- Thumb-rolled screw that moves the jaw of an adjustable wrench and holds it against the nut.
- Datum: the worm's axis and the lower wall of its window.
- Window: 14 mm between end walls; back wall 7.75 mm from the axis. The frame is about 5.7 mm thick each side of the axis, and the thumb must reach the worm from both faces.
- Fixed pin on the axis: 4.1 mm.
- Rack on the jaw: pitch 3.5 mm, straight teeth slanted 5.8° for a right-hand screw, flanks 40° included; tooth tips 4.5 mm from the axis and 0.9 mm thick, gap floors 7 mm from the axis. Above its last gap the rack is left whole; with the jaw fully open, at 25.9 mm, this nose comes down on the worm's upper end and stops there.
- Spring round the pin, 5.7 mm outside, needs 5 mm of length; it bears on the upper wall and pushes the worm down.
- Axial load 5,800 N onto the lower wall, 8,700 N at proof; the rack must never turn the worm.
- Oily hands, grit.
- Yearly need: 50,000.

A 3.5 mm pitch with one start at a mean diameter of 11 mm gives a lead angle of 5.8°. That matches the rack and lies under the 8.5° friction angle of steel at a coefficient of 0.15, so the load should not turn the worm; with oiled threads this is to be tested.

The outside is 13.5 mm. It clears the rack's floor by 0.25 mm and stands about 1 mm proud of the frame on each face, where a fine straight knurl gives the thumb its hold. The root is 8.5 mm, which clears the tooth tips by 0.25 mm.

The length is 13.9 mm, for 0.1 mm of float, and the bore is 4.2 mm. A counterbore 6 mm wide and 4.9 mm deep in the upper end hides the spring and leaves it its 5 mm. The lower end stays solid round the bore, because it carries the load. The top 0.9 mm is a plain hub of the root's 8.5 mm; the rack's nose stops on its edge, clear of the thread.

It is turned from C45 bar, the groove cut with one form tool, then hardened and blackened.

The model, in build123d:

```python
"""Worm."""

from math import radians, tan
from build123d import *

play = 0.1
window_l = 14
worm_d, worm_root_d, worm_l, hub_l = 13.5, 8.5, window_l - play, 0.9
pitch, flank_angle, groove_floor = 3.5, 20, 0.8
knurls, knurl_depth = 64, 0.2
worm_bore, pocket_d, pocket_depth = 4.2, 6, 4.9
thread_depth, flank_slope = (worm_d - worm_root_d) / 2, tan(radians(flank_angle))
flank = thread_depth * flank_slope

root, crest = worm_root_d / 2, worm_d / 2
with BuildPart() as worm:
    with BuildSketch(Plane.XZ):
        Polygon((worm_bore / 2, 0), (root, 0), (crest, flank), (crest, worm_l - hub_l - flank), (root, worm_l - hub_l), (root, worm_l),
                (pocket_d / 2, worm_l), (pocket_d / 2, worm_l - pocket_depth), (worm_bore / 2, worm_l - pocket_depth), align=None)
    revolve()
    with BuildSketch(Plane.XZ), Locations((root, 0)):  # thread groove
        deep = thread_depth + 0.3
        half = groove_floor / 2 + deep * flank_slope
        Polygon((0, -groove_floor / 2), (deep, -half), (deep, half), (0, groove_floor / 2), align=None)
    turn = sweep(path=Helix(pitch, pitch, root, mode=Mode.PRIVATE), is_frenet=True, mode=Mode.PRIVATE)
    for k in range(-1, 5):
        add(Pos(Z=k * pitch) * turn, mode=Mode.SUBTRACT)
    with BuildSketch(), PolarLocations(crest, knurls, start_angle=180 / knurls):  # straight knurl
        RegularPolygon(knurl_depth, 4)
    extrude(amount=worm_l, mode=Mode.SUBTRACT)

result = worm.part
```
